A zinc lever turns on a plastic frame at the front of a disk carrier. One pin joins them and also carries a loose spring sleeve.

All heights are from the frame's middle:
- Lever ears: z = ±10.4 to ±12.2, with 2.5 mm reamed holes, slightly countersunk outside.
- Frame knuckles: z = ±8.2 to ±10.2, with 2.6 mm holes.
- Sleeve between them: 2.7 mm bore.
- The pin goes in from above, turns with the lever, and must neither work out nor stand proud of the ears.
- Load: up to 120 N across the pin, shared by both ends, when the open lever is pulled; 50 degrees of swing.
- Indoor air, handled by technicians.
- Volume: 1,000,000 a year.

Strength is no issue: 60 N at each end over 4.75 mm² is 13 MPa in shear. What matters is that the pin stays put and the plastic turns freely on it.

It is cold-headed from C10C steel, which suits the volume and wastes no metal, and nickel-plated against rust. The shank is 2.46 mm, so it slips through both ears and has 0.14 mm of play in the knuckles.

At the upper end a knurl 1.6 mm long stands 2.6 mm across. It bites into the upper ear's 2.5 mm hole and locks the pin to the lever, so no clip or wide head is needed. The knurl ends about level with the ear's inner face, 0.2 mm short of the plastic.

At 24 mm long the pin ends 0.2 mm inside each ear's outer face. Both ends are chamfered by 0.25 mm: the lower one finds the holes, the upper one takes off the sharp edge.

The part in FreeCAD (millimetres):

```python
"""Hinge pin. Its knurled end bites into the lever's upper ear.
z = 0 is the pin's lower end, 12 mm below the frame's middle. The knurl is drawn as a plain band of its full diameter."""

import FreeCAD as App
import Part
from FreeCAD import Vector

PIN_D = 2.5
PIN_L = 24
KNURL_L = 1.6

shank = Part.makeCylinder(PIN_D / 2 - 0.02, PIN_L - KNURL_L)
knurl = Part.makeCylinder(PIN_D / 2 + 0.05, KNURL_L, Vector(0, 0, PIN_L - KNURL_L))
pin = shank.fuse(knurl)

end_edges = [
    e for e in pin.Edges
    if e.CenterOfMass.z < 0.01 or e.CenterOfMass.z > PIN_L - 0.01
]
pin = pin.makeChamfer(0.25, end_edges)

result = pin
Part.show(result)
```
